A display figure swings this arm, hidden in a sleeve, about a shoulder shaft. The datum is that shaft's axis at the arm's inner face. A 22 mm hub faces it across a 0.5 mm gap, with three radial vee grooves of 120°, 1.5 mm deep and 120° apart, one of them pointing straight back. The 4.94 mm shaft ends 15.5 mm outward, where a washer backs a 9 mm coil spring that must be 10.5 mm long to press the arm inward with 38 N. The grooves drive the arm; if a visitor holds the hand, it must slip and return to the same pose. The hand's 14 mm round peg, 14 mm long with a flat on its front, 4.5 mm from its axis, enters 67 mm inward, 88 mm forward and 24 mm up, pointing 41° downward to her right. The chest reaches 50 mm forward. An outward pull of 25 N is possible. Twenty a year, dry.

The arm must curve round the chest and end at an odd angle, which suits powder printing in PA12; the drive teeth are printed with it.

Three teeth stand on the inner face, from 5 to 9 mm off the axis. Their flanks match the 120° grooves, and their tips are cut off at 1.6 mm. The groove floor is 2 mm away, so the teeth seat on their flanks and leave no play. Before friction they let go at about 38 × 9 × tan 30° = 200 N mm. They run dry, so friction raises this, and a pull that cocks the arm may bind them. The 25 N pull will cock it: at the wrist it gives 25 × 88 = 2200 N mm, against the spring's 38 × 9 = 340 N mm. This needs a test, which must also show that the web round the shaft survives that pull.

The spring presses on a web 5 mm thick, which leaves exactly its 10.5 mm to the shaft's end. Its pocket is 9.8 mm wide, and the shaft's hole is 5.3 mm.

The shoulder end is solid. Beyond it the arm is hollow with a 2.5 mm wall, to keep the swinging weight down. The hand's socket, 14.2 mm with a matching flat, opens into the hollow and lets the loose powder out.

CAD program (CadQuery, mm):

```python
"""Right arm. The brief's datum lies at (-53.5, 9, 86); x points to her left, y to her back and z up her spine."""

import math
import cadquery as cq

SPRINGS = {"clutch": (1.1, 9, 4, 15.5, 10.5)}
SHELL = 2.5
SHOULDER_Y = 9
SHOULDER_Z = 86
ELBOW_R = 27
RIGHT_LINE = [(-54, 24, 86), (-73, -20, 82), (-50, -70, 76), (-15, -77, 85), (24, -80, 119)]
RIGHT_ROWS = [(0, 3), (2, 8), (7, 12.5), (14, 15), (24, 15), (35, 13.5), (46, 13), (58, 14), (72, 16), (88, 18),
              (103, 20), (116, 21), (127, 20), (136, 17.5), (142, 14), (148, 12), (156, 12), (167, 12), (178, 12), (189, 12)]
WRIST_BACK = 11
SHAFT_D = 5
ARM_SEAT_X = -53.5
ARM_WEB = 5
CLUTCH_GAP = 0.5
CLUTCH_DEEP = 1.5
CLUTCH_TOOTH = 1.6
CLUTCH_ANGLE = 120
CLUTCH_SPAN = (5, 9)
CLUTCH_BEARINGS = (0, 120, 240)
PEG_D, PEG_L, PEG_FLAT, CORE_END = 14, 14, 4.5, -3  # a flat on its peg clocks each hand


def between(rows, steps):
    """The rows, and steps - 1 more between each two, on curves that never overshoot them."""
    rates = [[v - u for u, v in zip(a, b)] for a, b in zip(rows, rows[1:])]
    slopes = [rates[0], *([2 * p * q / (p + q) if p * q > 0 else 0 for p, q in zip(a, b)] for a, b in zip(rates, rates[1:])), rates[-1]]
    return [[(1 + 2 * t) * (1 - t) ** 2 * a + t * (1 - t) ** 2 * p + t * t * (3 - 2 * t) * b + t * t * (t - 1) * q for a, b, p, q in zip(rows[k], rows[k + 1], slopes[k], slopes[k + 1])]
            for k in range(len(rows) - 1) for t in (i / steps for i in range(steps))] + [list(rows[-1])]


def turns(count):
    """Bearings round a section, from the back."""
    return [math.pi / 2 + 2 * math.pi * k / count for k in range(count)]


def form(rings):
    """A smooth solid through sections of points."""
    return cq.Solid.makeLoft([
        cq.Wire.assembleEdges([cq.Edge.makeSpline(ring, periodic=True, parameters=list(range(len(ring) + 1)))])
        for ring in rings
    ])


arm_line = cq.Wire.makePolygon(RIGHT_LINE).fillet(ELBOW_R)


def arm_rings(out=0.0, span=(0, 999)):
    length, rings, across = arm_line.Length(), [], cq.Vector(1, 0, 0)
    for s, r in between(RIGHT_ROWS, 2):
        share = min(s / length, 1)
        way = arm_line.tangentAt(share)
        centre = arm_line.positionAt(share) + way * max(s - length, 0)
        across = (across - way * across.dot(way)).normalized()
        if span[0] <= s <= span[1]:
            up = way.cross(across)
            rings.append([centre + (across * math.cos(t) + up * math.sin(t)) * (r + out) for t in turns(16)])
    return rings


def core_end():
    """The end of the arm's core, z out of it."""
    a, b = (cq.Vector(*p) for p in RIGHT_LINE[-2:])
    way = (b - a).normalized()
    return cq.Plane(b + way * (CORE_END - WRIST_BACK), None, way)


def bore(x, d, depth):
    """A hole along the shoulder's axis, from x outward."""
    return cq.Workplane("YZ", origin=(x, SHOULDER_Y, SHOULDER_Z)).circle(d / 2).extrude(-depth)


def keyed_hole(plane, d, flat, depth):
    """A round hole with one flat, toward y."""
    half = math.sqrt((d / 2) ** 2 - flat ** 2)
    return (
        cq.Workplane(plane)
        .moveTo(half, flat)
        .threePointArc((0, -d / 2), (-half, flat))
        .close()
        .extrude(-depth)
    )


def clutch_tooth(high, span):
    """A radial vee whose point lies on the floor of the hub's groove, cut off at that height above the arm's face."""
    point, spread = CLUTCH_GAP + CLUTCH_DEEP, math.tan(math.radians(CLUTCH_ANGLE / 2))
    return (
        cq.Workplane("XZ", origin=(ARM_SEAT_X, SHOULDER_Y + span[0], SHOULDER_Z))
        .polyline([
            (0, -point * spread),
            (0, point * spread),
            (high, (point - high) * spread),
            (high, -(point - high) * spread),
        ])
        .close()
        .extrude(-(span[1] - span[0]))
    )


def arm_core(length):
    """An arm, hollow from below the shoulder, with a socket for the hand's peg."""
    end = core_end()
    return (
        cq.Workplane(obj=form(arm_rings(span=(0, length + 7))))
        .cut(cq.Workplane(obj=form(arm_rings(-SHELL, span=(46, length - PEG_L - 2)))))
        .cut(cq.Workplane(end).circle(24).extrude(24))
        .cut(keyed_hole(end, PEG_D + 0.2, PEG_FLAT + 0.1, PEG_L + 10))
        .cut(cq.Workplane("XY", origin=(ARM_SEAT_X, -22, 50)).box(-ARM_SEAT_X, 72, 80, centered=False))
    )


part = (
    arm_core(arm_line.Length() - WRIST_BACK + CORE_END)
    .cut(bore(ARM_SEAT_X, SHAFT_D + 0.3, 40))
    .cut(bore(ARM_SEAT_X - ARM_WEB, SPRINGS["clutch"][1] + 0.8, 40))
)

tooth = clutch_tooth(CLUTCH_TOOTH, CLUTCH_SPAN)
for bearing in CLUTCH_BEARINGS:
    part = part.union(tooth.rotate((0, SHOULDER_Y, SHOULDER_Z), (1, SHOULDER_Y, SHOULDER_Z), bearing))

result = part
```
